Body of a guided air cylinder, 16 mm bore, up to 10 bar. Datum: rear face y = 0, underside z = 0, centreline x = 0.

- Piston axis at z = 17.3. The end caps' inner faces are at y = 10 and 75.5, their outer faces at 4 and 85.4. Circlips 17 x 1 hold them, with up to 1.2 kN.
- Guide rods at x = ±23, z = 16, 10 mm thick, each in two ball bushes 17 mm outside and 26 mm long, end to end at the front. The rods pass out at the rear.
- A yoke stops at y = 90.
- Four M4 screws from above at x = ±11.5, y = 26 and 66, into a plate below. Sleeves of 9 mm stand 1.9 mm up round two diagonally opposite ones.
- Two magnetic switches for type 8 T-slots, on top, adjustable along y.
- M5 air fittings for each end, on top or on the left side.
- In the rear face, three M5 threads at x = -29, z = 4 and x = 29, z = 4 and 28, and two 5 mm dowel holes at x = ±12.2, z = 16, for mounting from behind. They stay free here.

Carton dust, -5 to 60 °C. 2,000 a year.

Switches that slide along y want slots of constant section, and bore and guides run the same way. That makes an extrusion: 6063-T6, 67 x 32 mm, sawn to 88, machined, honed and anodised.

The slots are 5 mm deep and leave 1.7 mm of wall over the bore. At the air grooves it is 1.3 mm, which sees about 6.5 MPa at 10 bar. Aluminium lets the magnet's field through. The guide bores are 17 mm from the front to a shoulder at y = 36, which seats both bushes, and 14.6 mm behind it.

At each end the bore opens to 17 mm through a cone at 20° to the axis. It leads the seals in and stops the cap. Air enters through grooves of 16.8 mm, which keep the piston seal off the edges of the air pockets. Cross drillings join the side ports to the top ones.

The thinnest wall, 0.55 mm, lies between the screws' counterbores and the slots. The side seats are 7.2 mm wide, so fittings there need a slim shoulder.

CAD program (CadQuery, mm):

```python
"""Housing."""

import math
import cadquery as cq

CORE = {3: 2.5, 4: 3.3, 5: 4.2, 6: 5, 8: 6.8}  # tap drills
CLEAR = {3: 3.4, 4: 4.3, 5: 5.5, 6: 6.6}  # ISO 273 clearance holes, M4 of the fine series
DRILL_ANGLE = 140
SINK = 0.25  # countersinks stand this far beyond a thread
LEAD = 0.3  # lead-in of seats
BORE = 16
BODY_W, BODY_H, BODY_L, BODY_EDGE = 67, 32, 88, 1
RELIEF_W, RELIEF_H = 12, 0.5
AXIS_Z, GUIDE_Z, GUIDE_X = 17.3, 16, 23
SLOT_X, SLOT_MOUTH, SLOT_W, SLOT_H, SLOT_LIP, SLOT_R = 4, 5.3, 6.4, 5, 1.7, 0.6  # T-slots for type 8 proximity switches
MOUNT_X, MOUNT_YS, MOUNT_SINK_D, MOUNT_SINK_H = 11.5, (26, 66), 7.5, 4.4
MOUNTS = [(side * MOUNT_X, y) for y in MOUNT_YS for side in (-1, 1)]
SLEEVE_D = 9
SLEEVE_SEAT = 2.1
REAR_TAPS, REAR_THREAD, REAR_DRILL = [(-29, 4), (29, 4), (29, 28)], 10, 12  # M5
DOWEL_X, DOWEL_D, DOWEL_H = 12.2, 5, 3  # depth
PORT_X, PORT_YS, PORT_THREAD, PORT_DRILL = -12.3, (10.6, 76.1), 6, 8  # M5 air ports
SIDE_PORT_Z, SIDE_SPOT_D, SIDE_SPOT, SIDE_THREAD, SIDE_DRILL = 27, 7.2, 1.8, 4.6, 5.9  # spare M5 ports in the left side
AIR_D = 2.5
POCKET_D, POCKET_X = 14, -5  # a disc cutter's pocket joins each gallery to the drilling that goes straight down from its port
CROSS_L = BODY_W / 2 + PORT_X - 1  # the side drilling ends in the top port
GALLERY_D, GALLERY_W = 16.8, 2.4  # grooves that keep the seals off the pockets' edges
GALLERY_RAMP = 1  # leads the piston seal out of the front groove when it is fitted
SEAT_D, CLIP_GROOVE, CLIP_SLOT, CLIP_T = 17, 17.8, 1.1, 1  # DIN 472 17 x 1
REAR_CAP_Y, FRONT_CAP_Y = 4, 85.4  # the caps' outer faces
SEAT_H, RAMP_ANGLE = 0.9, 20  # this far behind a cap's face the seat closes to the bore in a cone, which leads the seals in and stops the cap
RAMP_SLOPE = math.tan(math.radians(RAMP_ANGLE))
RAMP_L = (SEAT_D - BORE) / 2 / RAMP_SLOPE
GUIDE_REAR_BORE = 14.6
GUIDE_BORE = 17
BALL_BUSH_L = 26
GUIDE_SHOULDER = BODY_L - 2 * BALL_BUSH_L  # at the full stroke of 50 the guide rods' full diameter still stands 2.3 behind the rearmost seal lips in the ball bushes


def turned(profile):
    """Revolves a half section, given as (diameter, z), about z."""
    return cq.Workplane("XZ").polyline([(d / 2, z) for d, z in profile]).close().revolve(360, (0, 0, 0), (0, 1, 0))


def point_of(d):
    """Height of a drill's point."""
    return d / 2 / math.tan(math.radians(DRILL_ANGLE / 2))


def tapped(m, thread, drill):
    """A countersunk blind thread down from z = 0, with its tap drill's hole."""
    return turned([(0, 0), (m + 2 * SINK, 0), (m, -SINK), (m, -thread),
                   (CORE[m], -thread), (CORE[m], -drill), (0, -drill - point_of(CORE[m]))])


def recess(d, depth):
    """A flat-bottomed seat down from z = 0, with its lead-in."""
    return turned([(0, 0), (d + 2 * LEAD, 0), (d, -LEAD), (d, -depth), (0, -depth)])


def cut(body, tool, normal, *points):
    """Takes the tool's shape out of the body at each point, with the tool's z along the normal."""
    for p in points:
        body = body.cut(tool.val().moved(cq.Plane(origin=p, normal=normal).location))
    return body


def barrel():
    """The cylinder's bore from rear to front: cap seats with their circlip grooves and cones, and air galleries."""
    def groove(d, wall, start, width, ramp=0):
        return [(wall, start - ramp), (d, start), (d, start + width), (wall, start + width)]
    rear, front = REAR_CAP_Y + SEAT_H, FRONT_CAP_Y - SEAT_H
    return turned([(0, 0), (SEAT_D + 2 * LEAD, 0), (SEAT_D, LEAD), *groove(CLIP_GROOVE, SEAT_D, REAR_CAP_Y - CLIP_T, CLIP_SLOT),
                   (SEAT_D, rear), (BORE, rear + RAMP_L),
                   *[p for y, ramp in zip(PORT_YS, (0, GALLERY_RAMP)) for p in groove(GALLERY_D, BORE, y - GALLERY_W / 2, GALLERY_W, ramp)],
                   (BORE, front - RAMP_L), (SEAT_D, front), *groove(CLIP_GROOVE, SEAT_D, FRONT_CAP_Y + CLIP_T - CLIP_SLOT, CLIP_SLOT),
                   (SEAT_D, BODY_L - LEAD), (SEAT_D + 2 * LEAD, BODY_L), (0, BODY_L)])


bore = barrel()
guide = turned([(0, 0), (GUIDE_REAR_BORE + 2 * SINK, 0), (GUIDE_REAR_BORE, SINK), (GUIDE_REAR_BORE, GUIDE_SHOULDER), (GUIDE_BORE, GUIDE_SHOULDER),
                (GUIDE_BORE, BODY_L - LEAD), (GUIDE_BORE + 2 * LEAD, BODY_L), (0, BODY_L)])
rear_tap, port, side_port = tapped(5, REAR_THREAD, REAR_DRILL), tapped(5, PORT_THREAD, PORT_DRILL), tapped(5, SIDE_THREAD, SIDE_DRILL)
feed, cross = (turned([(0, 0), (AIR_D, 0), (AIR_D, length), (0, length + point_of(AIR_D))]) for length in (BODY_H - AXIS_Z, CROSS_L))
sleeve_seat = recess(SLEEVE_D, SLEEVE_SEAT)
pocket = cq.Workplane("XY").circle(POCKET_D / 2).extrude(GALLERY_W / 2, both=True)

relief = (
    cq.Workplane("XZ")
    .polyline([(-RELIEF_W / 2, 0), (RELIEF_W / 2, 0), (RELIEF_W / 2 - RELIEF_H, RELIEF_H), (-RELIEF_W / 2 + RELIEF_H, RELIEF_H)])
    .close()
    .extrude(-BODY_L)
)
slots = (
    cq.Workplane("XZ")
    .pushPoints([(side * SLOT_X, BODY_H - (SLOT_H + SLOT_LIP) / 2) for side in (-1, 1)])
    .rect(SLOT_W, SLOT_H - SLOT_LIP)
    .extrude(-BODY_L)
    .faces("<Z").edges("|Y").fillet(SLOT_R)
)
mouths = (
    cq.Workplane("XZ")
    .pushPoints([(side * SLOT_X, BODY_H - SLOT_LIP / 2) for side in (-1, 1)])
    .rect(SLOT_MOUTH, SLOT_LIP)
    .extrude(-BODY_L)
)
housing = (
    cq.Workplane("XY")
    .box(BODY_W, BODY_L, BODY_H, centered=(True, False, False))
    .edges("|Y").chamfer(BODY_EDGE)
    .cut(relief)
    .cut(slots)
    .cut(mouths)
)

housing = cut(housing, bore, (0, 1, 0), (0, 0, AXIS_Z))
housing = cut(housing, guide, (0, 1, 0), (-GUIDE_X, 0, GUIDE_Z), (GUIDE_X, 0, GUIDE_Z))
housing = (
    housing.copyWorkplane(cq.Workplane("XY", origin=(0, 0, BODY_H)))
    .pushPoints(MOUNTS)
    .cboreHole(CLEAR[4], MOUNT_SINK_D, MOUNT_SINK_H)
)
housing = cut(housing, sleeve_seat, (0, 0, -1), *[(x, y, 0) for x, y in MOUNTS])
housing = cut(housing, rear_tap, (0, -1, 0), *[(x, 0, z) for x, z in REAR_TAPS])
housing = (
    housing.copyWorkplane(cq.Workplane("XZ"))
    .pushPoints([(-DOWEL_X, GUIDE_Z), (DOWEL_X, GUIDE_Z)])
    .hole(DOWEL_D, DOWEL_H)
)

top = [(PORT_X, y, BODY_H) for y in PORT_YS]
housing = cut(housing, port, (0, 0, 1), *top)
housing = cut(housing, feed, (0, 0, -1), *top)
housing = cut(housing, pocket, (0, 1, 0), *[(POCKET_X, y, AXIS_Z) for y in PORT_YS])

side = [(-BODY_W / 2, y, SIDE_PORT_Z) for y in PORT_YS]
spots = (
    cq.Workplane("YZ", origin=(-BODY_W / 2, 0, 0))
    .pushPoints([(y, SIDE_PORT_Z) for y in PORT_YS])
    .circle(SIDE_SPOT_D / 2)
    .extrude(SIDE_SPOT)
)
housing = housing.cut(spots)
housing = cut(housing, side_port, (-1, 0, 0), *[(x + SIDE_SPOT, y, z) for x, y, z in side])
housing = cut(housing, cross, (1, 0, 0), *side)

result = housing
```
